- Closes the terminal box on a servo motor and is opened to connect the cable.
- Datum: the box's rim, 90 square with 5 mm corners. Its opening is 84 square less a boss in each corner.
- M4 threads, 8 deep, at the corners of an 80 square.
- Terminal studs end 11 below the rim.
- Behind the cable entries, in the middle of two adjoining sides, bosses 28 wide stand 3 into the opening. Their tops are 3.5 below the rim.
- Foam on the rim, 2.5 thick, must be held at 1.7. It runs inside the screws.
- Up to 22 mm above the rim are free. Screw heads should not stand out.
- Dust and splashes, IP64; earthed to the box. Both are painted black, but masked where they meet under the screws.
- Quantity: 3,000 a year.

The lid needs stops, locating tabs and a stiff rim, which a flat sheet wouldn't give. Die casting in A380 makes them all at once; only the four screw holes are drilled and countersunk after.

It is 92 square, so it covers the rim by 1 mm all round, and 6 high with a 2.5 mm roof. The corners stay solid to take countersunk M4 x 14 heads flush with the top. With the 1.7 mm joint, that puts 6.3 mm of screw into the box.

Half-ring stops, 1.7 high, sit on the outer side of each screw. They leave the inner side to the foam, limit its squeeze and carry the earth contact, so their faces are masked when the lid is painted. Four tabs reach 2.3 mm into the opening and centre the lid while the screws go in. They end 1.2 mm above the entry bosses and far above the studs.

The model, in FreeCAD:

```python
"""Box lid. Z points up from its lower edge, which lies 1.7 above the box's rim; stops and tabs reach below zero."""

import math
import FreeCAD as App
import Part
from FreeCAD import Vector

GASKET_GAP = 1.7
BOX_W = 90
BOX_R = 5
BOX_WALL = 3
LID_W = 92
LID_R = 6
LID_H = 6
LID_WALL = 2.5
LID_PITCH = 80
SUNK_HEAD_D = 8.96
CLEARANCE = {3: 3.4, 4: 4.5, 5: 5.5, 6: 6.6}


def corners(length, width):
    return [(sx * length / 2, sy * width / 2) for sx, sy in ((1, 1), (-1, 1), (-1, -1), (1, -1))]


def mirrored(points):
    """A half outline followed by its mirror image about the second axis."""
    return points + [(-p[0], *p[1:]) for p in reversed(points)]


def outline(points, z=0):
    """A wire at height z through points (x, y, corner radius), with a right angle at each."""
    spots = [Vector(p[0], p[1], z) for p in points]
    arcs = []
    for i, spot in enumerate(spots):
        radius = points[i][2]
        back = (spots[i - 1] - spot).normalize() * radius
        ahead = (spots[(i + 1) % len(spots)] - spot).normalize() * radius
        middle = spot + (back + ahead) * (1 - math.sqrt(0.5))
        arcs.append((spot + back, middle, spot + ahead))
    edges = []
    for i, arc in enumerate(arcs):
        edges.append(Part.Arc(*arc).toShape())
        edges.append(Part.LineSegment(arc[2], arcs[(i + 1) % len(arcs)][0]).toShape())
    return Part.Wire(edges)


def fillet_top(shape, height, radius):
    return shape.makeFillet(radius, [e for e in shape.Edges if e.CenterOfMass.z > height - 1e-3])


def stops(places, bore, outside):
    """Half rings beside screws, each on the side that its place's X points to; the screws clamp on them, and the gasket passes on the other side."""
    x, z = 0.3, -GASKET_GAP
    outer, inner = outside / 2, bore / 2
    y_outer, y_inner = math.sqrt(outer**2 - x**2), math.sqrt(inner**2 - x**2)
    half = Part.Wire([
        Part.Arc(Vector(x, -y_outer, z), Vector(outer, 0, z), Vector(x, y_outer, z)).toShape(),
        Part.LineSegment(Vector(x, y_outer, z), Vector(x, y_inner, z)).toShape(),
        Part.Arc(Vector(x, y_inner, z), Vector(inner, 0, z), Vector(x, -y_inner, z)).toShape(),
        Part.LineSegment(Vector(x, -y_inner, z), Vector(x, -y_outer, z)).toShape(),
    ])
    pad = Part.Face(half).extrude(Vector(0, 0, GASKET_GAP))
    return [pad.transformed(place.toMatrix()) for place in places]


LID_SCREWS = corners(LID_PITCH, LID_PITCH)


def notched_square(width, boss, z=0):
    """The room of the box or its lid: a square less four corner bosses."""
    edge, inner = width / 2, LID_PITCH / 2 - boss
    quarter = [(edge, inner, 1.5), (inner, inner, 3.5), (inner, edge, 1.5)]
    return outline(mirrored([(p[0], -p[1], p[2]) for p in reversed(quarter)] + quarter), z)


def lid_casting():
    room, depth = BOX_W - 2 * BOX_WALL, LID_H - LID_WALL

    inset = LID_H * math.tan(math.radians(2.5))
    top_w = LID_W - 2 * inset
    lid = Part.makeLoft([
        outline([(x, y, LID_R) for x, y in corners(LID_W, LID_W)]),
        outline([(x, y, LID_R - inset) for x, y in corners(top_w, top_w)], LID_H),
    ], True, True)
    lid = fillet_top(lid, LID_H, 1.2)

    hollow = Part.makeLoft([notched_square(room, 5), notched_square(room - 0.6, 5.3, depth)], True, True)
    lid = lid.cut(fillet_top(hollow, depth, 1))

    # tabs that centre it in the box
    length = depth + GASKET_GAP + 3.3
    inset = length * math.tan(math.radians(4))
    ends = []
    for z, d in ((depth + 1 - length, inset), (depth + 1, 0)):
        points = [Vector(room / 2 - 1.5 + x, y, z) for x, y in corners(3.2 - 2 * d, 16 - 2 * d)]
        ends.append(Part.makePolygon(points + points[:1]))
    tab = Part.makeLoft(ends, True, True)
    tabs = [tab.rotated(Vector(0, 0, 0), Vector(0, 0, 1), 90 * k) for k in range(4)]

    places = [
        App.Placement(Vector(x, y, 0), App.Rotation(Vector(0, 0, 1), 45 + 90 * k))
        for k, (x, y) in enumerate(LID_SCREWS)
    ]
    pads = stops(places, CLEARANCE[4] + 0.5, 2 * BOX_R)
    return lid.fuse(tabs + pads).removeSplitter()


lid = lid_casting()
sink = SUNK_HEAD_D / 2  # a 90 degree countersink is as deep as its radius
for x, y in LID_SCREWS:
    hole = Part.makeCylinder(CLEARANCE[4] / 2, LID_H + GASKET_GAP, Vector(x, y, -GASKET_GAP))
    head = Part.makeCone(0, sink, sink, Vector(x, y, LID_H - sink))
    lid = lid.cut(hole.fuse(head))

result = lid
Part.show(result)
```
